The blade of a robotic mower cuts a 280 mm circle at 3,400 rpm with up to 1.1 N m, and should last long between changes. Measured from the level of the cut upward, its hub seats it at 6.8 mm, on a 45.8 mm spigot that reaches down to 3 mm, and holds it with two 4.2 mm screws on a line, each 31 mm from the axis. Their heads are 3.5 mm high, lie underneath and must not touch the grass below the cut. At right angles to that line a release tool has to pass at radii of 30 to 41 mm. A guard rim surrounds the blade at 143.6 mm radius. Stones and sand are to be expected; 30,000 a year, without spares.

Carbon steel C45 can be blanked soft and hardened afterwards, which suits a flat part in these numbers. Straight from the quench it would have about 55 HRC and could shatter on a stone, so it is tempered at roughly 400 °C to about 45 HRC. Then the edges are ground, and a zinc flake coat slows rust; electroplated zinc could leave hydrogen in steel this hard and crack it.

Three points share the work. Both flanks of each are ground at 25 degrees, which makes six edges. A land of 0.3 mm keeps the edge from chipping on stones.

The sheet is 1.8 mm thick. At the tip the speed is 50 m/s, and an even bar would see about 7,850 x 50² / 2 = 9.8 MPa from it, so impact matters far more than spin.

The middle is dished up by 5 mm between radii of 46 and 54 mm. The screw heads then end 1.5 mm above the cut. A 46 mm hole fits the spigot, two 4.6 mm holes take the screws, and two curved windows are there for the tool. Their inner edge bows outward: with its corners at 30 mm, its middle would stand 0.5 mm in the tool's way. The corners therefore lie at 29 mm, and the windows run from 29.4 to 41.5 mm at their middle. The tips stay 3.6 mm inside the guard's rim.

CAD program (CadQuery, mm):

```python
"""Blade."""

import math
import cadquery as cq

SCREW_CLEAR = 4.6
BLADE_ARM = [(139.9, 5), (82, 40), (57, 36)]  # half of one point; the valleys lie between
BLADE_VALLEY, BLADE_T, BLADE_DISH, BLADE_DISH_R = 59, 1.8, 5, (46, 54)
BLADE_BEVEL, BLADE_HOLE, BLADE_SCREW_R, BLADE_WINDOW = 25, 46, 31, (29, 41, 24)  # a window: radii at its corners, half angle


def tan(degrees):
    return math.tan(math.radians(degrees))


def polar(radius, degrees):
    return radius * math.cos(math.radians(degrees)), radius * math.sin(math.radians(degrees))


def blade_outline():
    """(x, y, corner radius) all round."""
    arm = [*((x, -y) for x, y in BLADE_ARM[::-1]), *BLADE_ARM, polar(BLADE_VALLEY, 60)]
    return [(*polar(math.hypot(x, y), math.degrees(math.atan2(y, x)) + a), r) for a in (0, 120, 240) for (x, y), r in zip(arm, (8, 4, 2, 2, 4, 8, 30))]


def blade_window(turn):
    inner, outer, half = BLADE_WINDOW
    return [(*polar(r, turn + a), rounding) for r, a, rounding in ((inner, -half, 2), (outer, -half, 2), (outer * 1.09, 0, 35), (outer, half, 2), (inner, half, 2), (inner * 1.09, 0, 24))]


def rounded_wire(corners, plane="XY"):
    """A closed outline through (x, y, corner radius) on a plane."""
    plane = cq.Plane.named(plane)
    points = [plane.toWorldCoords((x, y)) for x, y, _ in corners]
    wire = cq.Wire.makePolygon(points, close=True)
    for radius in {p[2] for p in corners} - {0}:
        places = [point for point, corner in zip(points, corners) if corner[2] == radius]
        wire = wire.fillet2D(radius, [v for v in wire.Vertices() if any((v.Center() - p).Length < 1e-5 for p in places)])
    return wire


def blade_dish(lift):
    """The blade's section from the middle outward, (r, z): its underside, or so much higher."""
    lean = math.atan2(BLADE_DISH, BLADE_DISH_R[1] - BLADE_DISH_R[0])
    shift = lift * math.tan(lean / 2)
    return [(0, BLADE_DISH + lift), (BLADE_DISH_R[0] + shift, BLADE_DISH + lift), (BLADE_DISH_R[1] + shift, lift), (160 + lift, lift)]


def blade_form(lift, to):
    """All that lies between the dish, so much above its underside, and a level."""
    dish = blade_dish(lift)
    section = [(*p, r) for p, r in zip([*dish, (dish[-1][0], to), (0, to)], (0, 6 + lift, 8 - lift, 0, 0, 0))]
    return cq.Workplane("XZ").newObject([rounded_wire(section, "XZ")]).toPending().revolve(360, (0, 0, 0), (0, 1, 0))


def blade_wedge():
    """What one cutting edge loses, run on past the blade; a land of 0.3 stays."""
    up = cq.Vector(0, 0, 1)
    tip, shoulder = cq.Vector(*BLADE_ARM[0]), cq.Vector(*BLADE_ARM[1])
    way = (shoulder - tip).normalized()
    out = way.cross(up) * (0.3 / tan(BLADE_BEVEL))
    a, b = tip - way * 8 + out, shoulder + way * 12 + out
    return (
        cq.Workplane(cq.Plane(a, up.cross(way), way))
        .polyline([(0, 0), (3 / tan(BLADE_BEVEL), 3), (0, 3)])
        .close()
        .extrude((b - a).Length)
    )


plate = (
    cq.Workplane("XY")
    .newObject([rounded_wire(blade_outline()), *(rounded_wire(blade_window(turn)) for turn in (0, 180))])
    .toPending()
    .pushPoints([(0, 0)])
    .circle(BLADE_HOLE / 2)
    .pushPoints([(0, BLADE_SCREW_R), (0, -BLADE_SCREW_R)])
    .circle(SCREW_CLEAR / 2)
    .extrude(10)
)

blade = blade_form(0, 20).cut(blade_form(BLADE_T, 21)).intersect(plate)

wedge = blade_wedge()
for turn in (0, 120, 240):
    for side in (wedge, wedge.mirror("XZ")):
        blade = blade.cut(side.rotate((0, 0, 0), (0, 0, 1), turn))

result = blade
```
